Our wafer washer spins at 3,000 rpm in an open-topped tub. We need a top for the tub that keeps the spray in and lets the wafer's frame through; 200 a year.

Take the spin axis as zero, x to the front and y to the right, and heights from the tub's upper edge. The tub's outer faces are at x −166 and +170, y −181 and +164. Frames pass straight down, 276 mm across the flats and 296 mm across the round. During washing a shield covers the way in. Its skirt ends at 4 mm height and is 282 mm square inside, with 95 mm corner radii.

These must go in from above once the tub is closed: a table with four arms, 20 mm wide and reaching 152 mm from the axis, which may be turned to suit; and a spray post with a 28 mm cap, at x −132, y −163. The post then stands below the tub's edge. A drip strip along the right side has its top at 2 mm. Everything gets deionised water and silicon slurry, and suction draws air from the tub.

A flat plate does this job: 2 mm 304 stainless, laser cut without bends, welded onto the tub and passivated against the water. At 2 mm its top is level with the drip strip, and the shield's skirt stands 2 mm above it.

The outline follows the tub, 336 × 345 mm. The opening is 282 mm square, which gives the frame 3 mm on each side at its flats. It matches the inside of the skirt, so the skirt's lower edge stands over metal all round. What remains is a rim, 23 to 40 mm wide along the straight sides, that stops water climbing the tub's walls.

The corners have a 95 mm radius, like the skirt's. They reach 160 mm from the axis, so the table's 152 mm arms go in when turned to the diagonals; the straight sides, at 141 mm, would stop them.

A 29 mm hole lets the spray post and its 28 mm cap through. It stays open, and I rely on the tub's suction to draw air inward there; that is to be tested.

The part in build123d (millimetres):

```python
"""Spinner deck, drawn in the machine's coordinates: the spin axis stands at x 262, y -345, and the tub's upper edge at z 918."""

from build123d import *

SHEET = 2
STATION_X = 262
SPINNER_Y = -345
DECK = 920
TUB = (96, 432, -526, -181, 780)  # x, y and floor
SPRAY_PIVOT = (130, -508)
CUT = Mode.SUBTRACT


def block(x0, x1, y0, y1, z0, z1, mode=Mode.ADD):
    with Locations(((x0 + x1) / 2, (y0 + y1) / 2, (z0 + z1) / 2)):
        Box(abs(x1 - x0), abs(y1 - y0), abs(z1 - z0), mode=mode)


def across(axis, start, end):
    """The sketch plane from which an extrusion runs from start to end; its axes are y z, x z or x y."""
    return {"x": Plane.YZ.offset(min(start, end)), "y": Plane.XZ.offset(-max(start, end)), "z": Plane.XY.offset(min(start, end))}[axis]


def rod(axis, d, start, end, centres=((0, 0),), mode=Mode.ADD):
    with BuildSketch(across(axis, start, end)) as section:
        with Locations(*centres):
            Circle(d / 2)
    extrude(section.sketch, abs(end - start), mode=mode)


def bore(axis, d, start, end, centres=((0, 0),)):
    rod(axis, d, start, end, centres, CUT)


def prism(axis, corners, start, end, mode=Mode.ADD):
    """An outline extruded along an axis; a third number at a corner rounds it."""
    plane = across(axis, start, end)
    with BuildSketch(plane) as section:
        with BuildLine():
            Polyline(*[c[:2] for c in corners], close=True)
        make_face()
        for radius in sorted({c[2] for c in corners if len(c) > 2 and c[2]}):
            fillet([section.vertices().sort_by_distance((*c[:2], 0))[0] for c in corners if c[2:] == (radius,)], radius)
    extrude(section.sketch, abs(end - start), dir=plane.z_dir, mode=mode)


def rect(u0, u1, v0, v1, radius=0):
    return [(u0, v0, radius), (u1, v0, radius), (u1, v1, radius), (u0, v1, radius)]


def pair(half, middle=0):
    return (middle - half, middle + half)


SPINNER_HOLE, SPINNER_CORNER = 282, 95
SPRAY_CAP_D = 28

rear, front, left, right, _ = TUB
with BuildPart() as part:
    block(rear, front, left, right, DECK - SHEET, DECK)
    prism("z", rect(*pair(SPINNER_HOLE / 2, STATION_X), *pair(SPINNER_HOLE / 2, SPINNER_Y), SPINNER_CORNER), DECK - SHEET, DECK, CUT)
    bore("z", SPRAY_CAP_D + 1, DECK - SHEET, DECK, [SPRAY_PIVOT])

result = part.part
```
